Silicone of Shore 00-30 tears easily and hardly sticks to a magnet. We need a small carrier, moulded into a face skin 2.4 mm thick, that holds one 5 × 1 mm magnet just proud of the skin's inner pad.

Take the skin's inside as zero. The pad round the carrier stands 0.8 mm proud of it on the inner side and is 15 mm across. The magnet's face must lie 1 mm inward of zero, where it touches its partner in the skull or, for two of the cups, in the nape shell. The pair pulls with 4 N each time someone peels the face off, and the silicone should see well under 0.1 MPa. The magnet is glued in from the inner side after moulding. Nothing may show on the outside of the face. There are twelve in each head, so 1,200 a year.

The pull has to be spread and locked by shape, because the bond to silicone can't be trusted alone.

So the cup has a flange 13.5 mm across and 0.8 mm thick, buried in the skin with about 1.6 mm of silicone over it. Ten holes of 1.8 mm go through it on a 4.9 mm radius. The silicone runs through them and ties the layers above and below together. The ring of silicone under the flange has about 72 mm² without the holes, which makes 4/72 = 0.06 MPa.

A short stem, 7.6 mm wide at the flange and 7.2 mm at its end, reaches 1 mm inward. Its pocket is 5.2 mm wide and 1 mm deep, so the magnet ends flush with it. The flange closes the pocket's floor.

Printed PA12 suits it: a batch fills little of a powder bed, the surface is slightly rough, which helps the primer, and it can be dyed to the skin's colour.

The part in OpenSCAD (millimetres):

```openscad
// Magnet cup.

$fn = 96;

eps = 0.01;

MAGNET_D = 5;
THIN_T = 1;
FLANGE_D = 13.5;
FLANGE_T = 0.8;
STEM_ROOT = 7.6;
FLANGE_HOLES = 10;
FLANGE_HOLE_D = 1.8;
FLANGE_HOLE_R = 4.9;
tip = MAGNET_D + 2.2;
long = THIN_T;
magnet_d = MAGNET_D;
magnet_t = THIN_T;

difference() {
    rotate_extrude()
        polygon([
            [0, -long],
            [tip / 2, -long],
            [STEM_ROOT / 2, 0],
            [FLANGE_D / 2, 0],
            [FLANGE_D / 2, FLANGE_T],
            [0, FLANGE_T]
        ]);

    // Magnet pocket, open at the tip
    translate([0, 0, -long - eps])
        cylinder(d = magnet_d + 0.2, h = magnet_t + eps);

    // Ring of holes through the flange
    for (i = [0 : FLANGE_HOLES - 1])
        rotate([0, 0, i * 360 / FLANGE_HOLES])
            translate([FLANGE_HOLE_R, 0, -eps])
                cylinder(d = FLANGE_HOLE_D, h = FLANGE_T + 2 * eps);
}
```
